- Closes the round opening of a belt box and hangs the box from a motor's neck above it.
- Datum: the box's machined top, heights upwards, centre on the motor's shaft.
- Box: opening 130 mm wide and 6 mm deep; four M6 threads at x ±56, y ±62 mm.
- Neck: foot 100 mm across at height 17.5 mm, with four M8 threads at x ±25, y ±25 mm. Its central bore is 40.01 mm.
- A 6203 bearing in that bore needs its outer ring backed at height 19 mm. The 17 mm shaft passes through.
- Below: a 120 mm pulley turns from 7.4 mm under the datum; its 30 mm hub rises to 1.4 mm under it.
- Load: 950 N sideways, 197 mm below the datum, and 100 N m about the shaft.
- Wood dust outside; 400 needed yearly.

The side load makes 950 × 0.2145 = 204 N m at the neck's foot. The two far M8 screws then carry about 204/(2 × 0.075) = 1.36 kN each, which M8 takes easily. The plate between neck and box is 10.5 mm thick.

The shape is a broad plate with a hollow underside, so it is sand cast in A356 and then turned. A spigot of 129.92 mm, 4 mm deep, centres it in the box and stops short of the pulley. On top, a ring of 39.96 mm stands 1.5 mm high. It centres the neck by its bearing bore and backs the bearing's outer ring at the same time.

The M8 screws go up from below with countersunk heads, so nothing hangs down towards the pulley. The M6 screws sit in spot faces near the corners, outside the neck's foot, where a key reaches them. The outline is a square with slightly bulged sides, about 150 mm across.

CAD program (CadQuery, mm):

```python
"""Neck flange. z = 0 lies 65 above the box's machined top, which is at z = -65; z points up."""

import cadquery as cq

DRAFT = 2  # degrees
CLEAR = {3: 3.4, 4: 4.5, 5: 5.5, 6: 6.6, 8: 9, 10: 11, 12: 13}
UP = (0, 0, 1)
DOWN = (0, 0, -1)
box_z = (-120, -65)
opening_d = 130
cover_screws = [(x, y) for x in (-56, 56) for y in (-62, 62)]
cover_top = -48
cover_edge = -51
cover_room = -58
cover_seat = -57
cover_parting = -60
cover_spigot = -69
flange_r, flange_seam, flange_gate = 74, 1, 74.2
neck_sink, neck_foot_screws = 18, [(x, y) for x in (-25, 25) for y in (-25, 25)]
spigot_r, hollow_r = opening_d / 2 - 0.04, 62
neck_bearing_z = cover_top + 2


def level(z, way=UP):
    """A workplane at height z that faces way."""
    return cq.Workplane(cq.Plane((0, 0, z), (1, 0, 0), way))


def pillow(x, y, bulge_x, bulge_y, r):
    """A rectangular flange whose sides bulge."""
    return (
        cq.Sketch()
        .arc((x, -y), (x + bulge_x, 0), (x, y))
        .arc((x, y), (0, y + bulge_y), (-x, y))
        .arc((-x, y), (-x - bulge_x, 0), (-x, -y))
        .arc((-x, -y), (0, -y - bulge_y), (x, -y))
        .assemble()
        .vertices()
        .fillet(r)
    )


def flange_plate():
    """The cast plate, drafted to both sides of the parting plane."""
    bulge_x, bulge_y = flange_r - 64, flange_r - 69
    plate = (
        level(cover_parting)
        .placeSketch(pillow(64, 69, bulge_x, bulge_y, 8))
        .extrude(cover_edge - cover_parting, taper=DRAFT)
        .faces(">Z")
        .edges()
        .fillet(2)
    )
    # the foot stands proud, and makes a seam
    foot = (
        level(cover_parting, DOWN)
        .placeSketch(pillow(64 + flange_seam, 69 + flange_seam, bulge_x, bulge_y, 8 + flange_seam))
        .extrude(cover_parting - box_z[1], taper=DRAFT)
    )
    return plate.union(foot)


# spigot, raised top, the neck's pad and its ring, as (radius, z)
middle = (
    cq.Workplane("XZ")
    .polyline([
        (0, cover_spigot),
        (spigot_r - 0.6, cover_spigot),
        (spigot_r, cover_spigot + 0.6),
        (spigot_r, cover_edge),
        (71, cover_edge),
        (69, cover_top),
        (51.5, cover_top),
        (51.375, cover_top + 0.5),
        (19.98, cover_top + 0.5),
        (19.98, neck_bearing_z),
        (0, neck_bearing_z),
    ])
    .close()
    .revolve(360, (0, 0, 0), (0, 1, 0))
)

# where the gate was
gate = (
    level(cover_parting + 1)
    .center(0, (flange_gate + 80) / 2)
    .rect(60, 80 - flange_gate)
    .extrude(-10)
)

part = flange_plate().union(middle).cut(gate)

# the hollow below, and the neck's opening
part = part.cut(level(cover_spigot).circle(hollow_r).extrude(cover_room - cover_spigot))
part = part.cut(level(-62).circle(17).extrude(22))

part = (
    part.copyWorkplane(level(cover_edge))
    .pushPoints(cover_screws)
    .cboreHole(CLEAR[6], 11, cover_edge - cover_seat)
)

# the neck's screws are sunk from below
part = (
    part.copyWorkplane(level(cover_room, DOWN))
    .pushPoints(neck_foot_screws)
    .cskHole(CLEAR[8], neck_sink, 90)
)

result = part
```
